- Side wall of a winch spool with two lanes, in a hopping robot of about a gram. One stands between the lanes and one at the outer end.
- Datum: the axis of the 0.7 mm motor shaft, which turns at up to 28,000 rpm.
- A grooved barrel, 2 mm across, sits against the wall. The 0.1 mm line lies flush in it and arrives up to 15° aslant.
- The two lanes' lines wind in opposite senses. Their inner ends start at the middle wall and must be held there against 2 N.
- At the top of the lift the spool passes between two fixed rods, whose faces lie 2.5 mm from the axis.
- The barrels' epoxy carries the torque.
- 20 a year.

Holding the line ends with glue alone would load the glue in peel. Instead the two lines are knotted together through a hole in the wall, so each pull ends in a knot. The hole is 0.4 mm across and 1.3 mm from the axis, which leaves 0.1 mm to the barrel and 0.5 mm to the rim. The knot then lies beside the barrel and not under the windings. The outer wall is the same piece with its hole unused, which saves a second drawing.

The disc is 4 mm across. It stands 1 mm above the barrel to catch a slanting line, and passes the rods with 0.5 mm to spare.

It is laser-cut from 0.2 mm phenolic laminate, and both holes are finished in a drilling jig. The bore is reamed to 0.69 mm for a light press on the shaft, with a 0.05 mm lead-in on one side.

The model, in build123d:

```python
"""Separator."""

from build123d import *

SHAFT_D = 0.7
SEPARATOR_D, SEPARATOR_T = 4, 0.2  # at the top of the lift the rim passes the two fixed rods by 0.5
SPOOL_PRESS, SPOOL_CHAMFER = 0.01, 0.05  # of the disc on the shaft, and the lead-in of its bore
TIE_D = 0.4
TIE_R = 1.3
DISC_BORE = SHAFT_D - SPOOL_PRESS
FROM_BASE = (Align.CENTER, Align.CENTER, Align.MIN)


def bored(diameter, length, bore):
    """A round of the spool, with its bore for the shaft and a lead-in toward the motor."""
    with BuildPart() as blank:
        Cylinder(diameter / 2, length, align=FROM_BASE)
        Hole(bore / 2)
        chamfer(blank.edges().filter_by(GeomType.CIRCLE).group_by(Axis.Z)[0].sort_by(SortBy.RADIUS)[0], SPOOL_CHAMFER)
    return blank.part


with BuildPart() as disc:
    add(bored(SEPARATOR_D, SEPARATOR_T, DISC_BORE))
    with Locations((TIE_R, 0)):
        Hole(TIE_D / 2)

result = disc.part
```
